Pinion on the servomotor that bends a robot's elbow. Distances are from the motor's flange, along its shaft.

- Shaft: 16 mm, from a collar at 8 mm to its end at 37 mm. A 5 mm wide key stands 2 mm out of it.
- Wheel: 66 teeth, module 1.5, 20°, case-hardened, from 22 to 36 mm. Its axis is 66 mm from the shaft's.
- Torque peaks at 7.2 N m, at up to 3240 rpm, in grease and with constant reversals.
- A 37:1 reducer follows the wheel, so a little play here does no harm. Flanks can't be ground.
- Motor and pinion go in together through a 42 mm bore.
- The pinion must not creep along the shaft.
- 24 a year.

The distance of 66 mm and the 66-tooth wheel leave one answer for the teeth: 2 x 66 / 1.5 - 66 = 22. They run from 21 to 37 mm, 1 mm past the wheel at each side, so a small error in assembly costs no contact. The outside is 36 mm and passes the 42 mm bore.

At the peak, the tooth force is 7.2 / 0.0165 = 436 N, which bends the tooth root to about 63 MPa. Wear matters more, since each tooth meshes three times per turn of the wheel. I choose 16MnCr5, hobbed and then case-hardened. The quench distorts the teeth slightly; thinning each by 0.08 mm gives room for that, and the play is harmless ahead of the reducer.

Between teeth and collar is a 27 mm hub. An M4 set screw in it, opposite the keyway, stops creep. Over the keyway's corners, 4 mm of steel remains below the tooth roots. The bore is ground after hardening.

CAD program (build123d, mm):

```python
"""Elbow pinion. z = 0 is the motor's flange, and the shaft points to -z."""

import math
from collections import namedtuple
from build123d import *

LEAD_IN = 0.5
Holes = namedtuple("Holes", "side at spots d depth kind sink fine turn lead", defaults=("through", None, None, 0, 0))  # sink: counterbore (d, depth); fine: pitch; turn: about z; lead: chamfer
Gear = namedtuple("Gear", "module teeth start end backlash")
Key = namedtuple("Key", "form width high length sunk proud")  # DIN 6885, A with round and B with square ends: depth in the shaft, depth in the hub


def circle_of(d, count, first=0.0, centre=(0, 0)):
    turns = [math.radians(first + 360 * k / count) for k in range(count)]
    return [(centre[0] + d / 2 * math.cos(t), centre[1] + d / 2 * math.sin(t)) for t in turns]


def both_sides(half):
    """An outline from its upper half, mirrored about the first axis."""
    return half + [(p[0], -p[1], *p[2:]) for p in half[::-1] if p[1]]


def steps(start, outside, inside=()):
    """A stepped turned profile; outside and inside are lists of (diameter, where that step ends)."""
    def chain(rows):
        ends = [start] + [end for _, end in rows]
        return [(d / 2, z) for (d, end), before in zip(rows, ends) for z in (before, end)]
    return chain(outside) + chain(inside or [(0, outside[-1][1])])[::-1]


def span(profile):
    return min(p[1] for p in profile), max(p[1] for p in profile)


PITCH = {3: 0.5, 4: 0.7, 5: 0.8, 6: 1, 8: 1.25, 10: 1.5, 12: 1.75, 16: 2, 20: 2.5, 22: 1}
BACKLASH = 0.08
SET_SCREW = (4, 5)
KEY_5_LONG = Key("A", 5, 5, 25, 3, 2.3)
KEY_SEAT_CORNER = 1.6
Motor = namedtuple("Motor", "square length cap spigot shaft collar shaft_long key holes sockets")
ELBOW_MOTOR = Motor(80, 160, 35, 70, 16, 8, 37, KEY_5_LONG, Holes("+z", 10, circle_of(90, 4, 45), 6.6, 10), (48, 9, 55))
WRIST_MOTOR = Motor(60, 205, 30, 40, 14, 10, 40, KEY_5_LONG, Holes("-z", 0, circle_of(52, 4, 45), 5, 12, "tapped"), (37, 9, 92))
PLATE_BACK = 60
PINION_3 = Gear(1.5, 22, -37, -21, BACKLASH)
PINION_3_BLANK = steps(-37, [(36, -21), (27, -ELBOW_MOTOR.collar)], [(ELBOW_MOTOR.shaft, -ELBOW_MOTOR.collar)])
PINION_SCREW_LAST = PLATE_BACK + WRIST_MOTOR.shaft_long - 9.5  # for pinions on the wrist motors; it doesn't place this pinion's screw
ADD = Mode.ADD
CUT = Mode.SUBTRACT
WAY = {"x": Vector(1, 0, 0), "y": Vector(0, 1, 0), "z": Vector(0, 0, 1)}


def facing(side):
    return WAY[side[1]] * (1 if side[0] == "+" else -1)


def level(axis, at):
    return {"x": Plane.YZ.offset(at), "y": Plane.XZ.offset(-at), "z": Plane.XY.offset(at)}[axis]


def point(axis, at, spot=(0, 0)):
    u, v = spot
    return Vector({"x": (at, u, v), "y": (u, at, v), "z": (u, v, at)}[axis])


def mouth(side, at, spot=(0, 0)):
    """A place on a face, with its z pointing out of the face."""
    return Plane(point(side[1], at, spot), WAY["y" if side[1] == "x" else "x"], facing(side)).location


def outline(points, inset=0.0):
    """A polygon with rounded corners, drawn in by inset."""
    spots = [Vector(p[0], p[1]) for p in points]
    hand = math.copysign(1, sum(a.cross(b).Z for a, b in zip(spots, spots[1:] + spots[:1])))
    bends = []
    for k, here in enumerate(spots):
        come, go = (here - spots[k - 1]).normalized(), (spots[(k + 1) % len(spots)] - here).normalized()
        turn = math.atan2(come.cross(go).Z, come.dot(go))
        tip = here + WAY["z"].cross(come + go) * (hand * inset / (1 + come.dot(go)))
        if len(points[k]) > 2:
            r = max(points[k][2] - inset * hand * math.copysign(1, turn), 0.5)
            leg = r * math.tan(abs(turn) / 2)
            bends.append([tip - come * leg, tip + (go - come).normalized() * (r / math.cos(turn / 2) - r), tip + go * leg])
        else:
            bends.append([tip])
    with BuildSketch(mode=Mode.PRIVATE) as sketch:
        with BuildLine():
            for bend, after in zip(bends, bends[1:] + bends[:1]):
                if len(bend) > 1:
                    ThreePointArc(*bend)
                Line(bend[-1], after[0])
        make_face()
    return sketch.sketch.face()


def prism(shape, axis, start, end, mode=ADD):
    """Extrudes a sketch or an outline between two levels."""
    face = outline(shape) if isinstance(shape, list) else shape
    extrude(level(axis, min(start, end)) * face, abs(end - start), dir=WAY[axis], mode=mode)


def turned(profile, axis="z", spot=(0, 0), mode=ADD):
    across = WAY["y" if axis == "x" else "x"]
    plane = Plane(point(axis, 0, spot), across, across.cross(WAY[axis]))
    revolve(plane * outline(profile), Axis(plane.origin, WAY[axis]), mode=mode)


def eased(profile, size=LEAD_IN):
    """A turned profile with a lead-in chamfer on each square outer corner."""
    hand = sum(a[0] * b[1] - a[1] * b[0] for a, b in zip(profile, profile[1:] + profile[:1]))
    out = []
    for before, here, after in zip(profile[-1:] + profile, profile, profile[1:] + profile[:1]):
        come, go = Vector(here) - Vector(before), Vector(after) - Vector(here)
        if here[0] and come.cross(go).Z * hand > 0 and abs(come.dot(go)) < 1e-6 and min(come.length, go.length) > 2.6 * size:
            out += [tuple(Vector(here) + step.normalized() * size)[:2] for step in (-come, go)]
        else:
            out.append(here)
    return out


def pitch(holes):
    return holes.fine or PITCH.get(holes.d, 0)


def drilled_depth(holes):
    """How deep the drill's full diameter goes."""
    return holes.depth + {"tapped": 3 * pitch(holes), "reamed": 1.5}.get(holes.kind, 0)


def drill_size(holes):
    return round({"t": holes.d - pitch(holes), "r": round(holes.d, 1) - 0.25, "d": holes.d}[holes.kind[0]], 2) if holes.kind != "through" else holes.d


def sink_tool(profile, places):
    tool = Solid.revolve(Plane.XZ * outline(profile), 360, Axis.Z)
    add([place * tool for place in places], mode=CUT)


def mouths(holes):
    """Where the heads of the screws in these holes bear."""
    return [Rot(0, 0, holes.turn) * mouth(holes.side, holes.at, spot) * Pos(0, 0, -holes.sink[1] if holes.sink else 0) for spot in holes.spots]


def drill(*patterns):
    for holes in patterns:
        r, core, deep = holes.d / 2, drill_size(holes) / 2, drilled_depth(holes)
        top = [(0, 1), (holes.sink[0] / 2, 1), (holes.sink[0] / 2, -holes.sink[1]), (r, -holes.sink[1])] if holes.sink else [(0, 0), (r, 0)]
        if holes.lead:
            top = [(0, 0), (r + holes.lead, 0), (r, -holes.lead)]
        tip = [(core, -holes.depth), (core, -deep), (0, -deep - core * math.tan(math.radians(20)))] if deep > holes.depth else [(0, -deep)]
        if "jig" in holes.kind:  # a twist drill's point, right under the reamed length
            tip = [(0, -deep - 0.3 * holes.d)]
        sink_tool([*top, (r, -holes.depth), *tip], mouths(holes._replace(sink=None)))


def half_tooth(module, teeth, radius, backlash):
    """Half the angle that a 20 degree involute tooth takes at this radius."""
    pressure, pitch_radius = math.radians(20), module * teeth / 2
    here = math.acos(min(1, pitch_radius * math.cos(pressure) / radius))
    return (math.pi * module / 2 - backlash) / (2 * pitch_radius) + math.tan(pressure) - pressure - math.tan(here) + here


def cut_teeth(gear):
    """Spur teeth, the first on +x."""
    m, r = gear.module, gear.module * gear.teeth / 2
    root, tip = r - 1.25 * m, r + 1.05 * m
    base = max(r * math.cos(math.radians(20)), root + 0.2 * m)

    def flank(k, radius, side):
        angle = 2 * math.pi * k / gear.teeth + side * half_tooth(m, gear.teeth, radius, gear.backlash)
        return radius * math.cos(angle), radius * math.sin(angle)

    edges = []
    for k in range(gear.teeth):
        edges += [Edge.make_three_point_arc(*[flank(k, radius, side) for radius in (base, r, tip)]) for side in (-1, 1)]
        floor = [flank(k, base, 1), flank(k, root, 1), flank(k + 1, root, -1), flank(k + 1, base, -1)]
        edges += [Edge.make_line(*ends) for ends in [(flank(k, tip, -1), flank(k, tip, 1)), *zip(floor, floor[1:])]]
    prism(Face(Wire.make_circle(tip + m), [Wire(edges)]), "z", gear.start, gear.end, CUT)


def key_outline(key, at):
    with BuildSketch(mode=Mode.PRIVATE) as sketch:
        with Locations((0, at)):
            if key.form == "A":
                SlotOverall(key.length, key.width, rotation=90)
            else:
                RectangleRounded(key.width, key.length + 2 * KEY_SEAT_CORNER, KEY_SEAT_CORNER)
    return sketch.sketch.face()


def key_seat(key, shaft, at):
    prism(key_outline(key, at), "x", shaft / 2 - key.sunk, shaft / 2 + 1, CUT)


def keyway(key, shaft, start, end):
    prism(both_sides([(0, key.width / 2), (shaft / 2 + key.proud, key.width / 2)]), "z", start, end, CUT)


def turned_piece(profile, *holes, teeth=None, hub_key=None, shaft_keys=()):
    with BuildPart() as piece:
        turned(eased(profile))
        if teeth:
            cut_teeth(teeth)
        if hub_key:
            keyway(hub_key, 2 * min(p[0] for p in profile), *span(profile))
        for seat in shaft_keys:
            key_seat(*seat)
        drill(*holes)
    return piece.part


def set_screw_hole(blank, gear):
    """In a pinion's hub, beside the teeth and opposite the key."""
    shaft, hub, _ = sorted({r for r, _ in blank})
    at = gear.end + 3 if gear.end < span(blank)[1] else min(gear.start - 2.5, PINION_SCREW_LAST)
    return Holes("-x", -hub, [(0, at)], SET_SCREW[0], hub - shaft + 1, "tapped through")


blank = PINION_3_BLANK
gear = PINION_3
motor = ELBOW_MOTOR

result = turned_piece(blank, set_screw_hole(blank, gear), teeth=gear, hub_key=motor.key)
```
